- A coloured ring that dresses the cover over each of the two joint drives in a robot's upper arm. It carries no load beyond knocks and wiping.
- It lies in a round recess in the flat face of a moulded ABS cover, which is painted grey. As moulded, the recess has 67.8 mm inside diameter, 78.2 mm outside diameter, 0.5 mm deep.
- It may stand up to 0.8 mm above that face.
- It has to match the painted orange of the forearm and wrist.
- Surroundings: coolant mist, shop cleaners, 5 to 40 °C.
- No screws may show, and the cover behind it must stay sealed.
- 1,200 a year.

The recess sets the outline, so the open questions are thickness, material and how to get the colour right. I make the ring 68.4 mm inside and 77.6 mm outside, which leaves 0.3 mm a side for paint and tolerances. Paint takes about 0.05 mm a side on the ring and as much on the cover, the laser cut may be out by 0.05 mm a side and the moulding by 0.1 mm, 0.25 mm in all. That leaves 0.05 mm to spare for the ABS, which shrinks more than the ring in the cold. A ring of 68 mm inside and 78 mm outside would have only 0.1 mm a side, and could be 0.15 mm a side too tight. At 1 mm thick, half sits in the recess and half stands proud, so the edge reads as a clean step and stays inside the 0.8 mm allowed.

A moulded ring would need its own tool and a matched pigment. Laser-cut 5052-H32 sheet needs no tool at 1,200 a year, stays flat, and takes the same orange paint as the forearm. The back is left plain, for adhesive: no holes go through the sealed cover.

The part in build123d (millimetres):

```python
"""Trim ring."""

from build123d import *

TRIM_IN = 34.2  # both edges clear the recess by 0.3, for paint and tolerances
TRIM_OUT = 38.8
TRIM_T = 1


def half_section(*points):
    """The section of a turned piece from (r, z) corners; a third number chamfers that corner."""
    outline = []
    for k, p in enumerate(points):
        here = Vector(p[0], 0, p[1])
        beside = [Vector(q[0], 0, q[1]) for q in (points[k - 1], points[(k + 1) % len(points)])]
        outline += [here + (q - here).normalized() * p[2] for q in beside] if len(p) > 2 else [here]
    return Face(Wire.make_polygon(outline))


def ring_section(inner, outer, low, high, edge=0):
    return half_section(*[(r, z, edge) if edge else (r, z) for r, z in ((inner, low), (outer, low), (outer, high), (inner, high))])


with BuildPart() as ring:
    revolve(ring_section(TRIM_IN, TRIM_OUT, 0, TRIM_T), Axis.Z)

result = ring.part
```
